Oil-tight housing of a 20:1 worm reducer that turns a small chuck. Datum: output axis x at the wheel's mid-plane; y along the worm; z up.
- Wheel 47.3 mm across, 12 wide, entering from −x.
- Output bearing 47 x 8 at x 14 to 22; seal 47 x 7 at x 24.5 to 31.5.
- Cover joint at x −26: bore 54 to x −13.5, four M4 on a 65 mm circle.
- Worm axis at z −30. Bearings 37 x 9 from y −39 and 32 x 10 from y 20; the second is held against 1 kN toward +y. Cap 32 x 7 ends at y 40.
- Motor flange joint at y −44: three M5 at 24.5 mm radius, one on top.
- Foot at z −57 ±0.02: four M6 bolts at x ±22, y ±27; 4 mm dowels at (−22, −36) and (22, 36), 3.5 proud.
- Screw heads sweep radii 28 to 38 beyond x 30.
- Outside to the NMRV030 pattern: toward the chuck, a 55 mm spigot and four M6 on a 65 mm circle.
- 22 N m peak; 19 W of heat; M8 oil plug.
- 2,000 a year.

At 2,000 a year, die casting in A380 gives thin walls and cast-in bolt slots.

- **Walls.** The side walls are 1.5 mm at their ends and about 2.2 mm at the parting line, from draft. Rails and corner lugs stiffen them. The worm's tube is 3.3 mm thick round its 32 mm bore at the far end.
- **Heat.** Four fins over the wheel drum add surface for the 19 W.
- **Feet.** The 6.6 mm slots open sideways, so they are cast, not drilled. A small stop beside each lower slot keeps the M6 nut from turning. The 22 N m pulls about 22 / 0.054 / 2 = 204 N on each of the two foot bolts at one side.
- **Worm bore.** The 37 mm seat and the 32 mm bore lie on one line. A circlip groove behind the far bearing takes the 1 kN.
- **Chuck side.** The pad stops at x 29, 1 mm short of the turning screw heads. A 55 mm spigot carries the seal's full length.
- **Machining.** Joints and foot carry 0.4 mm of stock, seats at least 0.2 mm a side.

CAD program (CadQuery, mm):

```python
"""Gear housing."""

from math import cos, radians, sin, tan
import cadquery as cq

LEAD_IN = 0.5
DRAFT = 1
CORE_DRAFT = 2
CAST_STOCK = 0.4
PITCH = {2.5: 0.45, 4: 0.7, 5: 0.8, 6: 1, 8: 1.25, 10: 1.5}
FOOT_DOWEL = (4, 10)
FOOT_DOWEL_Y = 36
DOWEL_FIT, DOWEL_REACH, DOWEL_LEAD_IN = 0.02, 3.5, 0.3  # tight in the plate, free in what stands on it
DOWEL_DEPTH = DOWEL_REACH + 1
WORM_DROP = 30
BOX_HALF, BOX_FOOT = 40, 57
WALL_IN, WALL_OUT, WALL_INSET, WALL_CORNER = 14.5, 16, 2, 5
LUG_X, LUG_L, LUG_T = 28, 18.5, 5.5
RAIL_X, RAIL_INSET, RAIL_T, BEAD_X = 24.5, 1.5, 3, 18
SLOT_X, SLOT_Y, SLOT_LOW, SLOT_W = 22, 27, 44, 6.6
NUT_STOP = (16.8, 9, 6)  # keeps a foot nut from turning
FIN_X = (-9.3, -3.1, 3.1, 9.3)
FIN_T, FIN_HALF, FIN_TOP, FIN_LOW, FIN_CORNER = 1.4, 34.5, 38, 4, 5
DRUM_R, ROOM_R, ROOM_X = 29.5, 25.8, 13  # the wheel's room
TUBE_R, BARREL_R, BARREL_Y = 19.3, 22, -25
WEB_DROPS = (47.2, 13.4)  # blends the worm's tube into the walls
INPUT_Y = -44
JOINT_X, PAD_X, SIDE_X = 26, 29, 31.5
SIDE_SPIGOT, SIDE_PCD, SIDE_BOSS_R, EAR_R = 55, 65, 29, 5  # NMRV030 side face: 55 h8, and toward the chuck 4 x M6 on 65
BOSS_BLEND = 3
SIDE_THREAD = 7.5
COVER_R, COVER_SEAT, COVER_X = 30, 54, 14
COVER_THREAD = 6
FLANGE_PCR, FLANGE_ANGLES, FLANGE_THREAD, FLANGE_EAR_R = 24.5, (90, 210, 330), 8.5, 5
EAR_CORE, RIB_DRAFT, WAIST_X = (3.8, 3, 12.5), 0.7, 15.2
PLUG_Y = 35
PLUG_BOSS_R = 7
PLUG_CORE = (6.3, 5.7, 8)
EAR_BLEND = ((3, 28), (6.5, 23), (12, 17.5))  # from the upper flange ear down into the barrel, across and above the worm's axis
OUT_BEARING, IN_BEARING, END_BEARING = (25, 47, 8), (20, 37, 9), (12, 32, 10)
OUT_SEAL = (25, 47, 7)
OUT_BEARING_X, IN_BEARING_Y, END_BEARING_Y = 14, -39, 20
SHOULDER_X = OUT_BEARING_X + OUT_BEARING[2]
SEAL_X = SIDE_X - OUT_SEAL[2]
WEB_D = 42.5
IN_SEAT_Y = IN_BEARING_Y + IN_BEARING[2] + 0.5
CLIP_T, CLIP_GROOVE_D, CLIP_GROOVE_W = 1.2, 33.7, 1.3  # DIN 472, 32 mm bore
CLIP_Y = END_BEARING_Y + END_BEARING[2]


def polar(r, angle):
    return r * cos(radians(angle)), r * sin(radians(angle))


def corners(x, y):
    return [(-x, -y), (x, -y), (x, y), (-x, y)]


def slope(length, angle=DRAFT):
    return length * tan(radians(angle))


ABOUT_X = cq.Plane((0, 0, 0), (0, 1, 0), (0, 0, -1))
ABOUT_WORM = cq.Plane((0, 0, -WORM_DROP), (1, 0, 0), (0, 0, 1))


def turned(points, plane):
    """A round piece from its half section, turned about the plane's y axis."""
    return cq.Workplane(plane).polyline(points).close().revolve(360, (0, 0, 0), (0, 1, 0))


def section(outer, plane):
    """A solid round piece under a run of (r, z)."""
    return turned([*outer, (0, outer[-1][1]), (0, outer[0][1])], plane)


def tap_drill(d):
    return round(d - PITCH[d] + 0.01, 1)


def tap_depth(d, thread):
    """thread is the length that the screw engages."""
    return round(thread + 1.5 * PITCH[d] + 0.05, 1)


def drill_depth(d, thread):
    return round(tap_depth(d, thread) + 1.5 * PITCH[d] + 0.05, 1)


def drill_point(d):
    return d / 2 / tan(radians(70))


def placed(hole, at, way):
    """A hole moved to a point of a face that looks along way."""
    return cq.Workplane(obj=hole.val().moved(cq.Plane(at, normal=way).location))


def tapped(d, thread):
    """A blind tapped hole along -z."""
    drill, tap, depth = tap_drill(d), tap_depth(d, thread), drill_depth(d, thread)
    return turned([(0, 0), (d / 2, 0), (d / 2, -tap), (drill / 2, -tap), (drill / 2, -depth), (0, -depth - drill_point(drill))], "XZ")


def dowel_hole(d):
    """A blind reamed hole along -z, with its lead-in."""
    r = (d + DOWEL_FIT) / 2
    return turned([(0, 0), (d / 2 + DOWEL_LEAD_IN, 0), (r, r - d / 2 - DOWEL_LEAD_IN), (r, -DOWEL_DEPTH), (0, -DOWEL_DEPTH - drill_point(2 * r))], "XZ")


def rod(d, start, end):
    """A cylinder between two points."""
    way = cq.Vector(*end) - cq.Vector(*start)
    return cq.Workplane(obj=cq.Solid.makeCylinder(d / 2, way.Length, cq.Vector(*start), way))


def cone(r0, r1, length, at, way):
    return cq.Workplane(obj=cq.Solid.makeCone(r0, r1, length, cq.Vector(*at), cq.Vector(*way)))


def rounded(width, height, r):
    return cq.Sketch().rect(width, height).vertices().fillet(r)


FOOT_DOWELS = corners(SLOT_X, FOOT_DOWEL_Y)[::2]
SIDE_HOLES = [polar(SIDE_PCD / 2, a) for a in range(0, 360, 90)]
FACED_R = SIDE_PCD / 2 + EAR_R + 1
FLANGE_SCREWS = [polar(FLANGE_PCR, a) for a in FLANGE_ANGLES]
CORE_MEET_X = (SHOULDER_X + SEAL_X) / 2


def cored(r, start, end):
    """A cored seat that is widest at its start."""
    return [(r, start), (r - slope(abs(end - start), CORE_DRAFT), end)]


WHEEL_CORE = [*cored(COVER_SEAT / 2 - CAST_STOCK / 2, -JOINT_X - CAST_STOCK, 0.5 - COVER_X), *cored(ROOM_R, 0.5 - COVER_X, ROOM_X),
              *cored(OUT_BEARING[1] / 2 - CAST_STOCK / 2, ROOM_X, SHOULDER_X - CAST_STOCK), (WEB_D / 2 + 0.1, SHOULDER_X - CAST_STOCK), (WEB_D / 2, CORE_MEET_X)]
SEAL_CORE = [*cored(OUT_SEAL[1] / 2 - CAST_STOCK / 2, SIDE_X + CAST_STOCK, SEAL_X + CAST_STOCK), (WEB_D / 2 + 0.1, SEAL_X + CAST_STOCK), (WEB_D / 2, CORE_MEET_X)]
INPUT_CORE = [*cored(IN_BEARING[1] / 2 - CAST_STOCK / 2, INPUT_Y - CAST_STOCK, IN_SEAT_Y - CAST_STOCK), (END_BEARING[1] / 2 - 0.2, IN_SEAT_Y - CAST_STOCK), (END_BEARING[1] / 2 - 1.3, 0)]
END_CORE = [(END_BEARING[1] / 2 - 0.2, BOX_HALF + CAST_STOCK), (END_BEARING[1] / 2 - 1.3, 0)]


def crowned_plate(x0, x1, lean0, lean1, half, low, top, corner, crown=0):
    """A fin or wall across x that thins from y = crown toward both ends; lean: the draft of each face."""
    shape = [(-half, low), (crown, low - slope(half)), (half, low), (half, top - slope(half)), (crown, top), (-half, top - slope(half))]
    plan = [(x0, -half - 1), (x0 - slope(half, lean0), crown), (x0, half + 1), (x1, half + 1), (x1 + slope(half, lean1), crown), (x1, -half - 1)]
    return (
        cq.Workplane("YZ", origin=(-BOX_HALF, 0, 0))
        .polyline(shape).close()
        .extrude(2 * BOX_HALF)
        .edges("|X")
        .filter(lambda e: abs(e.Center().y) > half - 0.1 and (e.Center().z > top - corner or e.Center().z < -WORM_DROP))
        .fillet(corner)
        .intersect(cq.Workplane("XY", origin=(0, 0, -2 * BOX_FOOT)).polyline(plan).close().extrude(4 * BOX_FOOT))
    )


def lug_slot(at, way):
    """A screw slot, open toward +x, through a lug whose outer face looks along way."""
    side = polar(SLOT_W / 2, 90 + CORE_DRAFT)
    mouth = (LUG_X - SLOT_X + 1, side[1] + slope(LUG_X - SLOT_X + 1 - side[0], CORE_DRAFT))
    return (
        cq.Workplane(cq.Plane(at, (1, 0, 0), way))
        .moveTo(*side)
        .lineTo(*mouth)
        .lineTo(mouth[0], -mouth[1])
        .lineTo(side[0], -side[1])
        .threePointArc((-SLOT_W / 2, 0), side)
        .close()
        .extrude(LUG_T + 1, both=True)
    )


def waist(reach=2 * BOX_HALF):
    """The room between the two frames, which widens from the parting line toward both ends."""
    room = cq.Workplane()
    for crown, way in ((0, 1), (BARREL_Y, -1)):
        side = [(WAIST_X + slope(abs(y - crown), RIB_DRAFT), y) for y in (-reach, crown, reach)]
        room = room.union(cq.Workplane(ABOUT_WORM).polyline([*side, *[(-x, y) for x, y in side[::-1]]]).close().extrude(way * (reach + 10)))
    return room


def housing_frame():
    """One side of the housing: rails, corner lugs, feet and wall."""
    foot, back = BOX_FOOT + CAST_STOCK, WAIST_X - 0.1
    frame = cq.Workplane()
    for inset, reach, draft in ((RAIL_INSET, RAIL_X, CORE_DRAFT), (RAIL_INSET / 2, BEAD_X, DRAFT)):
        plane = cq.Workplane("YZ", origin=(back, 0, (BOX_HALF - BOX_FOOT) / 2))
        rail = plane.rect(2 * (BOX_HALF - inset), BOX_HALF + BOX_FOOT - 2 * inset).extrude(reach - back, taper=draft)
        window = rounded(2 * (BOX_HALF - RAIL_INSET - RAIL_T), BOX_HALF + BOX_FOOT - 2 * (RAIL_INSET + RAIL_T), WALL_CORNER)
        opening = cq.Workplane("YZ", origin=(back, 0, (BOX_HALF - BOX_FOOT) / 2)).placeSketch(window).extrude(reach - back, taper=-draft)
        frame = frame.union(rail.cut(opening))
    for sy in (-1, 1):
        for sz, edge in ((1, BOX_HALF), (-1, foot)):
            thick = LUG_T + (CAST_STOCK if sz < 0 else 0)
            arms = [(0, 0), (LUG_L, 0), (LUG_L, thick), (LUG_T, thick), (LUG_T, LUG_L), (0, LUG_L)]
            points = [(sy * (BOX_HALF - u), sz * (edge - v)) for u, v in arms[::sy * sz]]
            lug = cq.Sketch().polygon([*points, points[0]]).vertices().fillet(1)
            frame = frame.union(cq.Workplane("YZ", origin=(back, 0, 0)).placeSketch(lug).extrude(LUG_X - back, taper=DRAFT))
    for sy in (-1, 1):
        for at, way in (((SLOT_X, sy * SLOT_Y, BOX_HALF), (0, 0, 1)), ((SLOT_X, sy * SLOT_Y, -foot), (0, 0, -1)), ((SLOT_X, sy * BOX_HALF, SLOT_Y), (0, sy, 0))):
            frame = frame.cut(lug_slot(at, way))
    frame = frame.cut(lug_slot((SLOT_X, BOX_HALF, -SLOT_LOW), (0, 1, 0)))
    frame = frame.cut(waist())
    reach, wide, high = NUT_STOP
    for y in (-SLOT_Y, SLOT_Y):
        stop = cq.Workplane("XY", origin=(WALL_OUT - 0.1, y, LUG_T - BOX_FOOT - 1))
        frame = frame.union(stop.box(reach - WALL_OUT + 0.1, wide, high + 1, centered=(False, True, False)))
    wall = (WALL_IN, WALL_OUT, DRAFT, 0, BOX_HALF - WALL_INSET)
    above = cq.Workplane(ABOUT_WORM).box(4 * BOX_HALF, 4 * BOX_HALF, 2 * BOX_HALF, centered=(True, True, False))
    frame = frame.union(crowned_plate(*wall, WALL_INSET - BOX_FOOT, BOX_HALF - WALL_INSET + 0.5, WALL_CORNER).intersect(above))
    frame = frame.union(crowned_plate(*wall, WALL_INSET - BOX_FOOT + 0.5, BOX_HALF - WALL_INSET, WALL_CORNER, BARREL_Y).cut(above))
    # Boss for a lower flange screw
    x, z = FLANGE_SCREWS[2]
    start, end = INPUT_Y - CAST_STOCK, LUG_T - BOX_HALF + 1
    boss = (
        cq.Workplane("YZ", origin=(WALL_OUT - 2, (start + end) / 2, z - WORM_DROP))
        .placeSketch(rounded(end - start, 2 * EAR_R, 1))
        .extrude(x + EAR_R - WALL_OUT + 2, taper=DRAFT)
    )
    return frame.union(boss)


def side_boss(start, end, radius):
    """A drafted boss about the output axis, with four ears."""
    way = 1 if end > start else -1
    length = abs(end - start)
    boss = section([(radius + BOSS_BLEND, start), (radius + slope(length), start + way * BOSS_BLEND), (radius, end)], ABOUT_X)
    for y, z in SIDE_HOLES:
        boss = boss.union(cone(EAR_R + slope(length), EAR_R, length, (start, y, z), (way, 0, 0)))
    return boss


def ear_blend():
    """The ruled piece between the upper flange ear and the barrel."""
    wires = []
    for y, rise in ((INPUT_Y - CAST_STOCK, 0), (BARREL_Y - 2, 0.6)):
        left, right = [[(side * x, z + rise - WORM_DROP) for x, z in EAR_BLEND] for side in (-1, 1)]
        wires.append(
            cq.Workplane("XZ", origin=(0, y, 0))
            .moveTo(*left[0])
            .threePointArc(left[1], left[2])
            .lineTo(*right[2])
            .threePointArc(right[1], right[0])
            .close()
            .val()
        )
    return cq.Workplane(obj=cq.Solid.makeLoft(wires, True))


def housing_casting():
    casting = housing_frame().mirror("YZ", union=True)
    casting = casting.union(rod(2 * DRUM_R, (-WALL_OUT + 1, 0, 0), (WALL_OUT - 1, 0, 0)))
    for x in FIN_X:
        casting = casting.union(crowned_plate(x - FIN_T / 2, x + FIN_T / 2, RIB_DRAFT, RIB_DRAFT, FIN_HALF, FIN_LOW, FIN_TOP, FIN_CORNER))
    tube = [(BARREL_R - slope(BARREL_Y - INPUT_Y), INPUT_Y - CAST_STOCK), (BARREL_R, BARREL_Y), (TUBE_R + slope(BOX_HALF - BARREL_Y, RIB_DRAFT), BARREL_Y + 2), (TUBE_R, BOX_HALF + CAST_STOCK)]
    casting = casting.union(section(tube, ABOUT_WORM))
    casting = casting.union(crowned_plate(-WALL_IN - 0.4, WALL_IN + 0.4, 0, 0, BOX_HALF - WALL_INSET - 0.5, -WEB_DROPS[0], -WEB_DROPS[1], 1, BARREL_Y))
    casting = casting.union(cone(FLANGE_EAR_R + 0.5, FLANGE_EAR_R, BARREL_Y - INPUT_Y + CAST_STOCK, (0, BARREL_Y, FLANGE_PCR - WORM_DROP), (0, -1, 0)))
    casting = casting.union(ear_blend())
    casting = casting.union(cone(PLUG_BOSS_R + 0.5, PLUG_BOSS_R, PLUG_Y + BARREL_Y + CAST_STOCK, (0, -BARREL_Y, 0), (0, 1, 0)))
    casting = casting.union(side_boss(-WALL_OUT, -JOINT_X - CAST_STOCK, COVER_R))
    casting = casting.union(side_boss(WALL_OUT, PAD_X + CAST_STOCK, SIDE_BOSS_R))
    casting = casting.union(section([(SIDE_SPIGOT / 2 + CAST_STOCK + 0.1, PAD_X), (SIDE_SPIGOT / 2 + CAST_STOCK, SIDE_X + CAST_STOCK)], ABOUT_X))
    for core in (WHEEL_CORE, SEAL_CORE):
        casting = casting.cut(section(core, ABOUT_X))
    for core in (INPUT_CORE, END_CORE):
        casting = casting.cut(section(core, ABOUT_WORM))
    for (wide, narrow, depth), y, z, way in ((EAR_CORE, INPUT_Y - CAST_STOCK, FLANGE_PCR - WORM_DROP, 1), (PLUG_CORE, PLUG_Y + CAST_STOCK, 0, -1)):
        casting = casting.cut(cone(wide / 2, narrow / 2, depth, (0, y, z), (0, way, 0)))
    return casting


def mouth(d, z, way):
    """The lead-in of a bore that opens at z toward way."""
    return [(d / 2 + LEAD_IN, z + way), (d / 2 + LEAD_IN, z), (d / 2, z - way * LEAD_IN)]


clip_end = CLIP_Y + CLIP_T
housing = housing_casting()
# Feet
housing = housing.cut(cq.Workplane("XY", origin=(0, 0, -BOX_FOOT - 2)).box(2 * BOX_HALF, 3 * BOX_HALF, 2, centered=(True, True, False)))
for x, y in FOOT_DOWELS:
    housing = housing.cut(placed(dowel_hole(FOOT_DOWEL[0]), (x, y, -BOX_FOOT), (0, 0, -1)))
# Cover side: joint face, cover seat, front bearing seat
housing = housing.cut(section([(FACED_R, -JOINT_X), (FACED_R, -JOINT_X - 1)], ABOUT_X))
housing = housing.cut(section([*mouth(COVER_SEAT, -JOINT_X, -1), (COVER_SEAT / 2, 0.5 - COVER_X)], ABOUT_X))
housing = housing.cut(section([*mouth(OUT_BEARING[1], ROOM_X, -1), (OUT_BEARING[1] / 2, SHOULDER_X)], ABOUT_X))
for y, z in SIDE_HOLES:
    housing = housing.cut(placed(tapped(4, COVER_THREAD), (-JOINT_X, y, z), (-1, 0, 0)))
# Chuck side: pad, spigot, seal seat
housing = housing.cut(turned([(FACED_R, PAD_X), (SIDE_SPIGOT / 2, PAD_X), (SIDE_SPIGOT / 2, SIDE_X), (0, SIDE_X), (0, SIDE_X + 1), (FACED_R, SIDE_X + 1)], ABOUT_X))
housing = housing.cut(section([*mouth(OUT_SEAL[1], SIDE_X, 1), (OUT_SEAL[1] / 2, SEAL_X)], ABOUT_X))
for y, z in SIDE_HOLES:
    housing = housing.cut(placed(tapped(6, SIDE_THREAD), (PAD_X, y, z), (1, 0, 0)))
# Worm bore, its two faces and the circlip's groove
housing = housing.cut(rod(2 * BOX_HALF, (0, INPUT_Y, -WORM_DROP), (0, INPUT_Y - 1, -WORM_DROP)))
housing = housing.cut(rod(2 * TUBE_R + 1, (0, BOX_HALF, -WORM_DROP), (0, BOX_HALF + 1, -WORM_DROP)))
bore = [*mouth(IN_BEARING[1], INPUT_Y, -1), (IN_BEARING[1] / 2, IN_SEAT_Y), (END_BEARING[1] / 2, IN_SEAT_Y), *mouth(END_BEARING[1], BOX_HALF, 1)[::-1]]
housing = housing.cut(section(bore, ABOUT_WORM))
housing = housing.cut(rod(CLIP_GROOVE_D, (0, clip_end - CLIP_GROOVE_W, -WORM_DROP), (0, clip_end, -WORM_DROP)))
for x, z in FLANGE_SCREWS:
    housing = housing.cut(placed(tapped(5, FLANGE_THREAD), (x, INPUT_Y, z - WORM_DROP), (0, -1, 0)))
# Oil plug
housing = housing.cut(rod(2 * PLUG_BOSS_R + 1, (0, PLUG_Y, 0), (0, PLUG_Y + 1, 0)))
housing = housing.cut(rod(8, (0, PLUG_Y, 0), (0, ROOM_R - 3, 0)))

result = housing
```
